In a small robot vacuum cleaner a fleece disc, 46.4 mm across and 1.5 mm thick, lies on a round collar over the fan's inlet and has to be held there airtight, yet come off by hand for cleaning. The collar stands 4.5 mm above its housing; from its top, 44.8 mm across, it widens to a 46 mm lip between 1.2 and 1.6 mm down, then returns at 45° to 44.8 mm. A lid closes 7.7 mm above the collar, the surroundings are dusty, and 200,000 holders a year are needed, one per machine.

A snap-on ring in injection-moulded ABS does the job without a loose fastener. Its flange stops 1.05 mm above the collar, so it squeezes the 1.5 mm fleece by 30 % and closes the leak path round the edge.

Two opposite beads reach 0.5 mm under the collar's lip. The rest of the ring has 0.5 mm of clearance, which lets it spring oval as the beads pass. Their backs slope at 45° to match the lip, so a straight pull releases them. I estimate 20 N, to be tested.

The skirt is 3.6 mm deep and stays 0.9 mm clear of the housing. Four round grips outside give dusty fingers a hold. Windows in the flange above the beads let the mould form their backs without slides.

CAD program (build123d, mm):

```python
"""Filter ring."""

import math
from functools import cache
from build123d import *

RIB = 1.2
RIB_DRAFT = 0.6
FILTER_D = 46
FILTER_T = 1.5
RING_T = 1.4
RING_H, RING_GAP, RING_BEAD, RING_CATCH, BEAD_ARC = 3.6, 0.5, 0.5, 1.6, 30  # the ring's skirt and its two beads
FILTER_PINCH = 0.7 * FILTER_T


def slope(angle):
    return math.tan(math.radians(angle))


def turned(profile, arc=360):
    """A profile of (radius, z) revolved about z; a sector lies evenly about +x."""
    with BuildPart() as part:
        with BuildSketch(Plane.XZ.rotated((0, 0, -arc / 2 if arc < 360 else 0))):
            Polygon(*profile, align=None)
        revolve(axis=Axis.Z, revolution_arc=arc)
    return part.part


def post(d, root, tip, angle=RIB_DRAFT):
    """A round post or pin, d across at its tip."""
    return turned([(0, root), (d / 2 + abs(tip - root) * slope(angle), root), (d / 2, tip), (0, tip)])


RING_R, BEAD_R = FILTER_D / 2 + RING_GAP, FILTER_D / 2 - RING_BEAD
BEAD_BACK = [(r, r - FILTER_D / 2 - RING_CATCH - 0.03) for r in (BEAD_R, RING_R + 0.1)]  # at 45 degrees, under the collar's lip


def bead_window():
    """The way of the steel that forms a bead's back, through the ring's flange."""
    top = FILTER_PINCH + RIB + 1
    return turned([(BEAD_R - 0.3, top), (BEAD_R - 0.15, BEAD_BACK[0][1]), *BEAD_BACK, (RING_R + 0.2, top)], BEAD_ARC)


@cache
def make_filter_ring():
    """Its flange pinches the fleece. It springs oval to pass the collar's lip, and pulls off with 20 N. z = 0 is the top of the collar."""
    r, top = RING_R, FILTER_PINCH + RIB
    with BuildPart() as ring:
        add(turned([(r + 0.1, -RING_H), (r + RING_T + 0.1, -RING_H), (r + RING_T, top - 0.4), (r + RING_T - 0.4, top), (r - 2.6, top),
                    (r - 2.7, FILTER_PINCH), (r, FILTER_PINCH)]))
        with PolarLocations(0, 2):
            add(turned([*BEAD_BACK, (r + 0.4, BEAD_BACK[1][1]), (r + 0.4, -RING_H), (r, -RING_H), (BEAD_R, BEAD_BACK[0][1] - 0.4)], BEAD_ARC - 2))
            add(bead_window(), mode=Mode.SUBTRACT)
        with PolarLocations(r + RING_T + 0.3, 4, 45):  # grips
            add(post(2.4, -RING_H, top - 0.6, 2))
    return ring.part


result = make_filter_ring()
```
